Connect a motor's magnet ring to its shaft. The motor drives a robot joint at up to 2020 rpm and 4.4 N m, and may run 60 K above room temperature. Each gram is carried by the arm.

Take heights from the small shoulder on the steel shaft. From there the shaft is 32.08 mm across for 33 mm, and hollow, with a 24 mm bore. The magnet ring has a 72 mm bore, is 85.8 mm across, and must sit from 2 to 30 mm, in line with the stator. Fixed parts lie 4 mm below the shoulder and, near the shaft, from 33 mm up. Fixed windings start 44.8 mm from the axis. The ring is brittle, so it must not be pressed on.

10,000 pieces a year.

The hub is a cup turned from 7075-T6 hollow bar: a 12 mm thick web on the shaft, and a 4 mm sleeve under the magnets. Hollowing out the last 18 mm saves π × (31.95² − 16²) × 18 mm³, about 120 g.

The web's bore is 32 mm, a press fit with 0.04 mm of interference on the radius. At 60 K the aluminium outgrows the steel by 16 × 11 × 10⁻⁶ × 60 = 0.011 mm, so most of the grip remains. Cold, it holds about 100 N m, far above the motor's 4.4 N m.

The magnet ring is bonded, as it must not be pressed. The sleeve is 71.9 mm across, which leaves 0.05 mm all round for adhesive. A rim 74 mm across and 2 mm thick stops the ring at the right height. The sleeve ends level with it at 30 mm, 3 mm short of the fixed parts.

The model, in build123d:

```python
"""Size 4 rotor hub, in the joint's coordinates: the shaft's small shoulder, from which the brief takes heights, lies at z = -15."""

import math
from dataclasses import dataclass
from build123d import *

WALL = 3
WEAR_COLLAR = 1
MOUTH_RELIEF = 0.5
LIP_RISE = 2.5
NECK_GAIN = 5
BEARING_WIDTH = 7
BEARING_SECTION = 6
PILOT = 2
SEAT_PLAY = 0.05
CAM_STEP = 0.5
CARRIER = 5
CARRIER_LIP = 1.5
PLATE = 2
PILLAR = 18
SPACER = 10
PILLAR_ANGLES = (30, 150, 270)
BRIDGE_ANGLE = 208
OUTPUT_READER_ANGLE = 337
PIN_BOSS = 6
PIN_HEAD = 12
WHEEL_AT = 8.5
WHEEL = 1.2
LINING = 2
SHIM = 1
BRAKE_DISC = 1.5
SHAFT_FLAT = 0.8
RING_HUB = 8.5
RING_SHOULDER = 0.5
CABLE_TUBE_WALL = 2
GROMMET_BRIM = 1
LID_SKIRT = 1.35
CORD_ROOM = 1.15
TONGUE_TOP = LID_SKIRT + CORD_ROOM
TALL_POST = 55
LONG_POST = 50
REAR_POST = 45


def tan(degrees):
    return math.tan(math.radians(degrees))


@dataclass(frozen=True)
class Wave:
    """A wave spring washer with its force at its working height, and how many lie nested."""

    inner: float
    outer: float
    strip: float
    height: float
    newtons: float
    count: int = 1

    @property
    def stack(self):
        return self.height + (self.count - 1) * self.strip


@dataclass(frozen=True)
class Connector:
    """A socket and its plug. Those of one board differ in size or in the place of their key rib, so that no lead fits another's socket."""

    name: str
    length: float
    width: float
    height: float
    key: float
    poles: str
    grams: float
    heavy: int = 0  # power pins


POWER = Connector("Power", 11, 16, 8, 3, "2 power and 2 data poles, 30 A", 2, 2)
MOTOR = Connector("Motor", 11, 16, 8, -3, "3 poles, 30 A", 2, 3)
MOTOR_ENCODER = Connector("Motor encoder", 6, 8, 4, 2, "4 poles, 1 A, code A", 0.3)
OUTPUT_ENCODER = Connector("Output encoder", 6, 8, 4, -2, "4 poles, 1 A, code B", 0.3)
BRAKE = Connector("Brake", 6, 8, 4, 0, "2 poles, 1 A, code C", 0.3)


@dataclass(frozen=True)
class Guide:
    """The sleeve that leads the bus from a drive board into the cable tube."""

    name: str
    seat_r: float  # the board's middle hole, which the plug passes
    tube_bore_r: float  # of the narrowest tube that it goes into
    tie_r: float  # the tie beside it, clear of the encoder ring's hub and with room to draw the plug

    @property
    def brim_r(self):
        return self.seat_r + 1.5


LARGE_GUIDE = Guide("Large lead guide", 9, 7.5, 15.5)


@dataclass(eq=False)
class Size:
    """One size of joint. Its origin is where the side port (+x) meets the axis; the lid is at +z, the output at -z."""

    number: int
    r: float  # barrel
    end: float  # from the origin to the output seam
    seam: float
    rim: float  # lid seat's height on the axis
    slope: float
    crown: float
    lid_edge: float
    post_r: float
    posts: dict  # the lid posts' angles, by their length
    gear: str  # catalogue size and series of the strain wave gear
    gear_r: float
    gear_height: float
    race_height: float
    spline_r: float
    pitch_r: float
    cam_height: float
    bolt_r: float
    output_r: float
    screw: int
    gear_screw: int
    output_screw: int
    z_output: float  # the gear's output face
    flange: float
    web: float
    shaft_r: float
    bore_r: float
    tube_r: float  # the cable tube under the output encoder's ring
    circlip: tuple  # DIN 471: thickness, groove radius
    preload: Wave  # of the shaft's bearings
    clutch: Wave
    stator_r: float
    stack: float
    overhang: float
    gap_r: float
    rotor_r: float
    slots: int
    poles: int
    ring_r: float
    pillar_r: float
    window: float
    wire: float  # of the motor's phases
    bus: Connector
    phases: Connector
    guide: Guide
    motor: tuple  # N m, rpm
    torque: tuple  # N m: the lesser of the motor's steady torque at 75% efficiency and the gear's largest average; the drive's limit, within the gear's repeated peak
    speed: float
    grams: dict
    carrier_angles: tuple = PILLAR_ANGLES  # the carrier's screws, the motor's leads and the output encoder's socket lie between the lid posts
    lead_angle: float = BRIDGE_ANGLE
    output_socket_angle: float = OUTPUT_READER_ANGLE

    def __post_init__(self):
        self.clamped = self.number > 2
        self.inner_r, self.board_r, self.run_r = self.r - WALL, self.r - 9, self.r - 6
        self.mouth_r, self.z_mouth = self.gear_r + MOUTH_RELIEF, WEAR_COLLAR - self.end
        self.peg_r, self.pin_r = (self.mouth_r + self.r) / 2, self.ring_r + PIN_HEAD / 2 + 3
        self.z_top = self.rim + self.r * tan(self.slope) + TONGUE_TOP + 1.5
        self.connectors = {"bore": self.bus, "port": self.bus, "motor": self.phases, "motor encoder": MOTOR_ENCODER, "output encoder": OUTPUT_ENCODER, "brake": BRAKE}
        self.crest_r = self.r - 13
        self.neck_r = self.crest_r - LIP_RISE
        self.throat_r = self.neck_r - WALL
        self.stout_r = self.throat_r - NECK_GAIN
        self.bearing_r, self.track_r, self.hub_r = self.shaft_r + BEARING_SECTION, self.shaft_r + 2.5, self.shaft_r + 1
        self.cam_r, self.carrier_r = self.track_r + CAM_STEP, self.inner_r - MOUTH_RELIEF
        self.tube_body_r = self.tube_r + RING_SHOULDER
        self.tube_bore_r = self.tube_body_r - CABLE_TUBE_WALL
        self.coil_r, self.post_angles = (self.stator_r + self.gap_r) / 2, sum(self.posts.values(), ())
        self.z_gear = self.z_output + self.gear_height
        self.z_race = self.z_gear - self.race_height
        self.z_pilot = self.z_output + PILOT
        self.z_front = self.z_pilot + self.preload.height
        self.z_cam = self.z_front + BEARING_WIDTH + 3
        self.z_web, self.z_tips = self.z_gear + self.web, self.z_race + self.gear_screw
        self.z_stack = self.z_web + 1 + self.overhang
        self.z_hub = self.z_stack - 3.5
        self.z_coils = self.z_stack + self.stack + self.overhang
        self.z_carrier = self.z_coils + 1.5
        self.z_deck = self.z_carrier + CARRIER
        self.z_rear = self.z_deck - CARRIER_LIP - BEARING_WIDTH
        self.z_pin = self.z_deck + PIN_BOSS
        self.z_wheel = self.z_deck + WHEEL_AT
        self.z_disc = self.z_wheel - LINING - BRAKE_DISC
        self.z_flats, self.flat_r = self.z_disc - 0.5, self.shaft_r - SHAFT_FLAT
        self.z_clip = self.z_wheel + WHEEL + self.clutch.stack + SHIM
        self.z_plate = self.z_deck + PILLAR + PLATE
        self.z_under = self.z_output - self.flange
        self.z_tube, self.z_anchor = self.z_under + 1, self.z_under - GROMMET_BRIM
        self.z_tube_end = self.z_plate + RING_HUB
        self.z_board = self.z_plate + SPACER


SIZE_4 = Size(
    number=4, r=75.5, end=81.5, seam=13, rim=53, slope=19.5, crown=89, lid_edge=12,
    post_r=63, posts={TALL_POST: (30, 330), LONG_POST: (90, 270), REAR_POST: (150, 210)},
    gear="32 high torque", gear_r=71, gear_height=48, race_height=28, spline_r=56, pitch_r=40.6, cam_height=14,
    bolt_r=66, output_r=47, screw=5, gear_screw=40, output_screw=16, z_output=-72, flange=8, web=5,
    shaft_r=15, bore_r=12, tube_r=11, circlip=(1.5, 14.3), preload=Wave(35, 41.6, 0.5, 2, 75), clutch=Wave(30.3, 42, 0.5, 1.5, 95, 3),
    stator_r=57.5, stack=25, overhang=6.5, gap_r=43.5, rotor_r=36, slots=24, poles=28,
    ring_r=30, pillar_r=52, window=20, wire=2.6, bus=POWER, phases=MOTOR, guide=LARGE_GUIDE,
    motor=(4.3, 2100), torque=(281, 333), speed=120,
    grams=dict(race=1130, spline=1380, flexspline=180, cam=410, stator=549, coils=370, rotor=367, bearing=26, ring=50),
    carrier_angles=(60, 180, 300), lead_angle=194, output_socket_angle=342,
)


def profile(*points, plane=Plane.XZ):
    """A closed outline through (r, z) points. A third number rounds that corner or, if negative, chamfers it."""
    with BuildSketch() as outline:
        Polygon(*[p[:2] for p in points], align=None)
        for r, z, size in (p for p in points if len(p) == 3):
            corner = outline.vertices().sort_by_distance((r, z, 0))[0]
            if size > 0:
                fillet(corner, size)
            else:
                chamfer(corner, -size)
    return plane * outline.face()


s = SIZE_4

seat, shoulder, top = s.rotor_r - SEAT_PLAY, s.z_stack - 1.5, s.z_stack + s.stack + 1.5
bore = [(s.hub_r, top, -0.3)]
if s.rotor_r - s.hub_r > 8:
    bore = [(seat - 4, top, -0.5), (seat - 4, s.z_hub + 12, 1), (s.hub_r, s.z_hub + 12, -0.3)]
with BuildPart() as hub:
    revolve(profile((s.hub_r, s.z_hub, -0.4), (s.rotor_r + 1, s.z_hub, -0.3), (s.rotor_r + 1, shoulder), (seat, shoulder), (seat, top, -0.5), *bore))

result = hub.part
```
